Design the wheel that takes the drive from a servo motor's pinion to the countershaft of a gear unit, at a reduction close to 3. The pinion has 21 teeth of module 1, a pressure angle of 20°, a left-hand helix of 20° and a profile shift of +0.2. It is 18 mm wide, and its axis is 45.23 mm from the wheel's. The shaft seat measures 15.007 to 15.015 mm and carries a 5 x 5 x 14 mm key. A spacer of 21 mm and a clip's groove leave 16.15 mm for the wheel along the shaft, centred on the pinion to within 0.1 mm. The housing allows a radius of 37 mm. The countershaft carries 15 N m continuously and 50 N m at peak, reversing, in oil. The yearly need is 2,000.

With 64 teeth the ratio is 3.05. The helix is right-handed, and a shift of -0.2 balances the pinion's and keeps the given centre distance. The tip radius comes to 34.9 mm, inside the housing's 37.

The wheel is 16 mm wide, which leaves 0.15 mm so that the clip always finds its groove. The pinion overhangs it by about 1 mm at each side. At peak the teeth carry 50 / 0.034 = 1.5 kN, about 230 MPa at the root with a form factor of 0.4. That suits case-hardened 16MnCr5, hobbed before hardening.

A key alone would hammer when the torque reverses. So the bore is ground to 15 mm, +0/-0.007, and is always at least 0.007 mm tight. Even then its friction holds about 25 N m, more than the continuous 15, and the key helps at the peaks. The body is a plain disc without a hub or lightening holes.

The part in build123d (millimetres):

```python
"""First wheel."""

from math import acos, atan, cos, degrees, pi, radians, sin, tan
from build123d import *

LEAD_IN = 0.5
KEYS = {3: (3, 1.8, 1.4), 5: (5, 3, 2.3), 8: (7, 4, 3.3)}  # DIN 6885, by width: height, depth in shaft, depth in hub


def polar(radius, angle, centre=(0, 0)):
    return centre[0] + radius * cos(radians(angle)), centre[1] + radius * sin(radians(angle))


HELIX, PRESSURE_ANGLE, BACKLASH = 20, 20, 0.06
FIRST_WHEEL = dict(module=1, teeth=64, helix=HELIX, shift=-0.2)


def pitch_radius(gear):
    return gear["module"] * gear["teeth"] / 2 / cos(radians(gear["helix"]))


def twist(gear, length):
    return degrees(length * tan(radians(gear["helix"])) / pitch_radius(gear))


FIRST_WHEEL_AT, FIRST_WHEEL_WIDTH, COUNTER_D = 24, 16, 15
COUNTER_KEY = (FIRST_WHEEL_AT + FIRST_WHEEL_WIDTH / 2, 5, 14)


def prism(outline, start, end, draft=0, mode=Mode.ADD):
    """An outline drawn from one station to another, narrowing by the draft."""
    with BuildPart() as block:
        extrude([f if f.normal_at().Z > 0 else -f for f in outline.faces()], amount=abs(end - start), taper=draft)
        if end < start:
            mirror(about=Plane.XY, mode=Mode.REPLACE)
    add(block.part.moved(Location((0, 0, start))), mode=mode)


def turned(profile, at=(0, 0), mode=Mode.ADD):
    """A profile of (diameter, station) revolved about an axis along Z."""
    with BuildSketch(Plane(origin=(*at, 0), x_dir=(1, 0, 0), z_dir=(0, -1, 0))) as section:
        with BuildLine():
            Polyline([(d / 2, z) for d, z in profile], close=True)
        make_face()
    revolve(section.sketch, Axis((*at, 0), (0, 0, 1)), mode=mode)


def bored(profile, at=(0, 0)):
    turned([(0, profile[0][1]), *profile, (0, profile[-1][1])], at, Mode.SUBTRACT)


def keyway(width, bore, length):
    with BuildSketch() as way:
        Rectangle(bore / 2 + KEYS[width][2], width, align=(Align.MIN, Align.CENTER))
    prism(way.sketch, 0, length, mode=Mode.SUBTRACT)


def tooth_outline(gear, backlash=BACKLASH, addendum=1.0, dedendum=1.25):
    """Involute teeth in the transverse plane, each flank an arc; the first tooth points along X."""
    m, count, r = gear["module"], gear["teeth"], pitch_radius(gear)
    angle = atan(tan(radians(PRESSURE_ANGLE)) / cos(radians(gear["helix"])))
    base, tip, root = r * cos(angle), r + m * (addendum + gear["shift"]), r - m * (dedendum - gear["shift"])

    def half(radius):
        roll = acos(min(base / radius, 1))
        return degrees((pi / 2 + 2 * gear["shift"] * tan(radians(PRESSURE_ANGLE))) / count - backlash / 2 / r + tan(angle) - angle - tan(roll) + roll)

    foot = max(base, root)
    flank = [foot, foot + 0.45 * (tip - foot), tip]
    with BuildSketch() as outline:
        with BuildLine():
            for k in range(count):
                a, step = 360 * k / count, 360 / count
                ThreePointArc([polar(q, a - half(q)) for q in flank])
                ThreePointArc(polar(tip, a - half(tip)), polar(tip, a), polar(tip, a + half(tip)))
                ThreePointArc([polar(q, a + half(q)) for q in flank[::-1]])
                gap = [a + half(foot), a + step / 2, a + step - half(foot)]
                if foot > root:
                    Line(polar(foot, gap[0]), polar(root, gap[0]))
                    Line(polar(root, gap[2]), polar(foot, gap[2]))
                ThreePointArc([polar(root, q) for q in gap])
        make_face()
    return outline.sketch


def helical(gear, start, width):
    section = tooth_outline(gear).face().moved(Location((0, 0, start)))
    add(Solid.extrude_linear_with_rotation(section, (0, 0, start), (0, 0, width), twist(gear, width)))


def chamfered_bore(diameter, length, mouth=LEAD_IN, front_mouth=LEAD_IN):
    return [(diameter + 2 * mouth, 0), (diameter, mouth), (diameter, length - front_mouth), (diameter + 2 * front_mouth, length)]


gear = FIRST_WHEEL
width = FIRST_WHEEL_WIDTH
bore = COUNTER_D
key = COUNTER_KEY
mouth = LEAD_IN
front_mouth = LEAD_IN

with BuildPart() as part:
    helical(gear, 0, width)
    bored(chamfered_bore(bore, width, mouth, front_mouth))
    keyway(key[1], bore, width)

result = part.part
```
